A camera looks up at parts that a robot holds over it. It needs a stand on the machine's deck, with a lamp on top. Datum: deck surface, below the camera's axis; y points away from the stand's side.

- The camera is 29 mm square, from 16 to 46 up. Two M3 threads in its side face at y -14.5 are 20 apart and 40 up.
- The lens is 27 across, from 46 to 72 up. Its focus ring, 57 to 64 up, is turned by hand and then locked.
- The lamp's plate lies 72 up. It takes two M3 screws 16 apart, at y -22.5. Lamp and plate weigh 0.16 kg.
- The deck has two holes for M4 screws from below, 34 apart, at y -22.5.
- The deck ends 32 to one side of the axis.
- Feeders nearby shake the deck.
- 150 a year.

Camera and lamp must keep their places on a shaking deck, so one solid post carries both. It is milled from 6061 flat bar, 16 mm thick and 72 mm high, and anodised black against stray reflections.

The foot is 48 mm wide, which fits the 34 mm screw spacing and stays within the deck. Its M4 threads are blind. The camera is held by two M3 screws with sunk heads from behind.

The post stands only 1 mm from the lens. From 51 to 59 mm up it is only 14 mm wide instead of 30, which gives fingers some room at the lower edge of the focus ring. An M3 thread 58 mm up takes a screw that presses on the focus ring and locks it.

The top widens to 24 mm for the lamp plate's two threads. The post also has a round hole and a triangular window in its lower half.

The part in build123d (millimetres):

```python
"""Camera stand. Stands on z = 0, with its middle on y = 0."""

from build123d import *

PITCH = {3: 0.5, 4: 0.7, 5: 0.8, 6: 1, 8: 1.25, 10: 1.5, 12: 1.75}
CLEAR = {3: 3.4, 4: 4.5, 5: 5.5, 6: 6.6, 8: 9}
COUNTERBORE = {3: (6.5, 3.5), 4: (8, 4.5), 5: (9.5, 5.5), 6: (11, 7), 8: (15, 9)}
CAMERA_PITCH = 20
CAMERA_HOLE_Z = 24
STAND = (30, 16, 72)
STAND_FOOT = (48, 10)
LOW_CAMERA_Z, STAND_SCREWS, LIGHT_PLATE_SCREWS, STAND_WAIST, FOCUS_SCREW_Z = 16, (-17, 17), (-8, 8), 14, 58
FRONT, BACK, FAR, NEAR, UP, DOWN = (Vector(v) for v in ((1, 0, 0), (-1, 0, 0), (0, 1, 0), (0, -1, 0), (0, 0, 1), (0, 0, -1)))
STANDING = (Align.CENTER, Align.CENTER, Align.MIN)
CUT = Mode.SUBTRACT


def aimed(spot, way):
    """A place whose z points along way."""
    return Location(Plane(Vector(spot), z_dir=way))


def outline(points, mode=Mode.ADD):
    """Adds a polygon of (x, y) or (x, y, corner radius) to the sketch."""
    area = sum(a[0] * b[1] - a[1] * b[0] for a, b in zip(points, points[1:] + points[:1]))
    points = points if area > 0 else points[::-1]
    face = Face(Wire.make_polygon([p[:2] for p in points]))
    for p in points:
        if len(p) > 2 and p[2]:
            face = face.fillet_2d(p[2], [face.vertices().sort_by_distance((*p[:2], 0))[0]])
    add(face, mode=mode)


def peg(spots, way, d, length, mode=Mode.ADD):
    with Locations(*(aimed(spot, way) for spot in spots)):
        Cylinder(d / 2, length, align=STANDING, mode=mode)


def bore(spots, way, d, depth, lead=0):
    """Holes from the spots along way, with a lead-in chamfer."""
    peg(spots, way, d, depth, CUT)
    if lead:
        with Locations(*(aimed(spot, way) for spot in spots)):
            Cone(d / 2 + lead, d / 2, lead, align=STANDING, mode=CUT)


def tap(spots, way, m, depth):
    """Blind tapped holes: the thread, and three pitches of core hole beyond it."""
    bore(spots, way, m, depth)
    bore(spots, way, round(m - PITCH[m], 1), depth + 3 * PITCH[m])


def counterbore(spots, way, m, depth):
    bore(spots, way, CLEAR[m], depth)
    bore(spots, way, *COUNTERBORE[m])


CROSSWAYS = Plane.XZ  # its sketches are (x, z), and run toward the near side

half, deep, high = STAND[0] / 2, STAND[1], STAND[2]
foot, step, waist = STAND_FOOT[0] / 2, STAND_FOOT[1], STAND_WAIST / 2
with BuildPart() as stand:
    with BuildSketch(CROSSWAYS):
        side = [(foot, 0, 0.5), (foot, step, 1), (half, step, 4), (half, high - 27, 3), (waist, high - 21, 4), (waist, high - 13, 4), (half - 3, high - 11, 1), (half - 3, high, 0.5)]
        outline(side + [(-x, z, r) for x, z, r in side[::-1]])
        outline([(-10, 21, 2.2), (10, 21, 2.2), (0, 9, 2.2)], CUT)
    extrude(amount=deep / 2, both=True)
    bore([(0, -deep / 2, 30)], FAR, 12, deep)
    counterbore([(side * CAMERA_PITCH / 2, -deep / 2, LOW_CAMERA_Z + CAMERA_HOLE_Z) for side in (-1, 1)], FAR, 3, deep)
    bore([(0, -deep / 2, FOCUS_SCREW_Z)], FAR, 3, deep)  # its screw locks the lens's focus ring
    tap([(x, 0, 0) for x in STAND_SCREWS], UP, 4, 6.5)
    tap([(x, 0, high) for x in LIGHT_PLATE_SCREWS], DOWN, 3, 7)

result = stand.part
```
